This is the pressure cylinder of a hand-pumped pipe bender. Stations run forwards from the pump body's floor, where its rear end rests.

- Piston: for a 40 mm bore; its seal works between 6 and 163 mm.
- Pump body: 49 mm bore up to 10 mm, with an O-ring groove from 2.7 to 7.5 mm; M52x1.5 from 13 to 26 mm.
- Tank ring: 52.2 mm bore from 150 to 176 mm, with a 52 mm O-ring at 162 mm; it slides on from the front.
- Frame block: 50.2 mm bore from 176 to 199.5 mm; a set screw presses on the cylinder at 193 mm.
- Lock cap: M50x1.5 from 200 to 218 mm.
- A 40 mm guide ring enters the front by 20 mm.
- Load: 50 MPa behind the seal, and 63 kN of pull between cap and body.
- It is passed over the sealed piston, rear end first, and tightened hard.
- 2,000 a year.

I turn it from S355 tube and hone the bore to 40 mm for the seal. The outside is 53 mm, stepped down to 52 mm for the rear thread and the tank ring's O-ring.

The thinnest wall under pressure is the tail, 48.9 mm outside. At 50 MPa its hoop stress is 251 MPa, even without help from the body round it. The pull is worst at the root of the M50 thread: 63,000 / 565 = 111 MPa.

Tightening needs a spanner, so two flats 46 mm apart are milled from 173 to 189 mm. They leave only 3 mm of wall, but the seal stops at 163 mm and no pressure reaches them.

The front thread is smaller than the 52 mm land, so the tank ring's O-ring passes it uncut. The rear end is tapered inside and out, 1.5 mm on the diameter over 2.5 mm, to lead in both seals.

The part in FreeCAD (millimetres):

```python
"""Cylinder. M50x1.5 for the lock cap, spanner flats, the tank ring's land, M52x1.5 into the pump body, and the sealing tail.

Stations here run rearwards along X from the front end: station s is 218 - s from the pump body's floor.
"""

import FreeCAD as App
import Part
from FreeCAD import Vector

BORE = 40
TUBE_D, CYLINDER_D, CYLINDER_L = 53, 52, 218
FRONT_M = 50
FRONT_L = 45
LAND_L = 70
FLATS_AF, FLATS_L = 46, 16  # for a spanner, ahead of the piston seal's travel
TAIL_D, TAIL_L, TAIL_THREAD = 49, 10, 29  # the tail seals radially in the pump body
LEAD_IN, LEAD_IN_L = 1.5, 2.5  # on the diameter and along the axis, wherever a seal passes
TAIL_FIT = TAIL_D - 0.06

end = CYLINDER_L

# Half section of the turned piece: corners are (diameter, station)
corners = [
    (BORE, 0.5), (BORE + 2 * 0.5, 0), (FRONT_M - 2 * 1, 0), (FRONT_M, 1),
    (FRONT_M, FRONT_L), (CYLINDER_D, FRONT_L + 3), (CYLINDER_D, LAND_L), (TUBE_D, LAND_L + 1),
    (TUBE_D, end - TAIL_THREAD - 4), (CYLINDER_D, end - TAIL_THREAD - 3), (CYLINDER_D, end - TAIL_L - 2), (TAIL_FIT, end - TAIL_L - 0.5),
    (TAIL_FIT, end - LEAD_IN_L), (TAIL_FIT - LEAD_IN, end), (BORE + LEAD_IN, end), (BORE, end - LEAD_IN_L)]

points = [Vector(at, d / 2, 0) for d, at in corners]
section = Part.Face(Part.makePolygon(points + points[:1]))
cylinder = section.revolve(Vector(0, 0, 0), Vector(1, 0, 0), 360)

flats = [
    Part.makeBox(FLATS_L, FLATS_AF, FLATS_AF,
                 Vector(FRONT_L - FLATS_L, -FLATS_AF / 2, side * FLATS_AF - FLATS_AF / 2))
    for side in (-1, 1)
]

result = cylinder.cut(flats)
Part.show(result)
```
